This part closes the lower end of a 45 x 45 mm aluminium channel, holds the mains cord and fixes that end of the strip to the rack.

Datum: the channel's axis, at its end face. Two screw ports for 2.9 mm screws lie at ±19.5 mm across the width, on the axis in depth. The channel is earthed, and each of these screws has a toothed washer under its head. The cord leaves on the axis through a bought strain relief bushing. It needs a 15.9 mm hole with flats 14 mm apart, in a wall of 1.8 mm at most.

The rack's tray is flush with the channel's rear face, 22.5 mm behind the axis. Its M6 screws sit at ±15.5 mm across and 15.5 mm beyond the channel's end, give or take 2.5. They are driven from the front, past the 9 mm cord.

Loads: 60 N on the cord, and 125 N sideways at the channel's front face. We build 4,000 strips a year, with one such part in each.

One bent sheet can do all three jobs: a 45 mm square that closes the channel, and a tab that lies on the tray. I use 1.52 mm DC01 steel, laser cut, bent once and powder coated. The thickness stays below the bushing's 1.8 mm limit.

The inner bend radius is 1.5 mm, about one thickness. The tab reaches 29 mm beyond the channel. Its slots are 7 x 17 mm, centred 18 mm out, and take an M6 screw from 12.5 to 23.5 mm, which covers the scatter. They begin 9.5 mm out, clear of the bend. The outer two match the rack's screws and leave the driver clear of the cord; there is a third between them.

A sideways pull tips the strip, so one screw takes 125 x 45 / 38 = 148 N. With the screw 18 mm out, the tab's full width (45 x 1.52² / 6 = 17.3 mm³) sees 148 x 17.2 / 17.3 = 147 MPa. It is more near the screw, so this needs a test.

The flats in the cord hole keep the bushing from turning. The port screws get 3.2 mm holes. The powder coat would insulate the plate from the channel, so the toothed washers under their heads must bite through it to earth the plate.

The part in CadQuery (millimetres):

```python
"""Cord plate."""

import cadquery as cq

SIDE = 45
PORT_Y = 19.5
SHEET, BEND_R, TAB_L, TAB_R, SCREW_HOLE = 1.52, 1.5, 29, 3, 3.2
SLOT_L, SLOT_W, SLOT_AT, SLOT_PITCH = 17, 7, 18, 15.5  # for M6 rack screws
BUSH_HOLE = 15.9
BUSH_FLATS = 14

rear = SIDE / 2
bend = BEND_R + SHEET  # outside radius

plate = (
    cq.Workplane("XY")
    .moveTo(0, -SIDE / 2)
    .lineTo(0, rear - bend)
    .tangentArcPoint((-bend, rear), relative=False)
    .lineTo(-TAB_L, rear)
    .lineTo(-TAB_L, rear - SHEET)
    .lineTo(-bend, rear - SHEET)
    .tangentArcPoint((-SHEET, rear - bend), relative=False)
    .lineTo(-SHEET, -SIDE / 2)
    .close()
    .extrude(SIDE / 2, both=True)
)
plate = plate.edges("|Y").edges("<X").fillet(TAB_R)

# the flats keep the bushing from turning
bushing = (
    cq.Workplane("YZ")
    .circle(BUSH_HOLE / 2)
    .extrude(-SHEET)
    .intersect(cq.Workplane("YZ").rect(BUSH_FLATS, 2 * BUSH_HOLE).extrude(-SHEET))
)
screws = (
    cq.Workplane("YZ")
    .pushPoints([(0, -PORT_Y), (0, PORT_Y)])
    .circle(SCREW_HOLE / 2)
    .extrude(-SHEET)
)
slots = (
    cq.Workplane("XZ", origin=(0, rear, 0))
    .pushPoints([(-SLOT_AT, i * SLOT_PITCH) for i in (-1, 0, 1)])
    .slot2D(SLOT_L, SLOT_W)
    .extrude(SHEET)
)

result = plate.cut(bushing).cut(screws).cut(slots)
```
